- Seals one upright side of a microwave oven's door against steam and hot air.
- Datum: x outward from the edge of the door's inner pan, 206 mm long; y from the door's rear face towards the oven.
- From x 0 to 10 there is an open mouth into a choke channel 14 mm deep. From x 10 to 29 its roof is a comb of metal fingers with 2 mm slots.
- The oven's flat steel frame stands at y 2 when the door is shut. The door may bow and the gap vary, so the contact must be soft and have travel.
- It meets the top and bottom seals at the corners, at 45°.
- Whatever fills the mouth shifts the choke's tuning, so every piece must have the same section.
- Air at up to 250 °C, fat, daily wiping.
- Two per oven: 3,000 a year.

A solid strip squeezed in a 2 mm gap has hardly any travel and pushes the door open. This seal uses a thin lip instead. It starts 1.2 mm thick at the outer side of the mouth, leans in towards the chamber and ends 3.5 mm above the door's face. The frame folds it by 1.5 mm, with little force.

Silicone stands the fat, but ordinary grades harden and crack in lasting heat above 200 to 230 °C. For air at 250 °C it must be a heat-stabilised grade, rated for at least 250 °C in continuous use. Extruding it keeps the section the same along every length, which the choke needs.

A foot, 10 mm wide and 4 mm deep, fills the mouth and locates the strip. A groove in it gives the folded lip somewhere to go. On both sides a 1 mm flap lies on the metal and takes the adhesive. The outer one runs to x 30, just past the slots, so that crumbs and steam stay out of the channel. It leaves 1 mm to the frame.

The ends are sawn at 45°, so the piece is 206 mm long at the pan's edge and 266 mm at its outer edge.

The part in CadQuery (millimetres):

```python
"""Short seal."""

import cadquery as cq

CAVITY_Z = 230
JET_Z = CAVITY_Z + 185
JET_T = 3
MOUTH_TOP = JET_Z + JET_T + 2
PAN_LAP = 8
CHOKE_W = 29
CHOKE_MOUTH = 10
SEAL_FOOT, SEAL_FLOOR, SEAL_FLAP, SEAL_LIP = 4, -2, 1, 3.5  # the frame folds the lip down to 2
SEAL = [(-4, 0), (0, 0), (0, -SEAL_FOOT), (CHOKE_MOUTH, -SEAL_FOOT), (CHOKE_MOUTH, 0), (CHOKE_W + 1, 0), (CHOKE_W + 1, SEAL_FLAP), (CHOKE_MOUTH - 1, SEAL_FLAP),
        (CHOKE_MOUTH - 1, SEAL_FLOOR + 0.2), (1.9, SEAL_LIP), (1.7, SEAL_LIP - 0.3), (7.2, SEAL_FLOOR), (1, SEAL_FLOOR), (1, SEAL_FLAP), (-4, SEAL_FLAP)]

length = MOUTH_TOP - CAVITY_Z + 2 * PAN_LAP

# lip profile, mitred
mitre = (
    cq.Workplane("XZ")
    .polyline([(x, s * (length / 2 + x)) for x, s in ((-10, -1), (40, -1), (40, 1), (-10, 1))])
    .close()
    .extrude(5, both=True)
)
seal = cq.Workplane("XY").polyline(SEAL).close().extrude(length, both=True).intersect(mitre)

result = seal
```
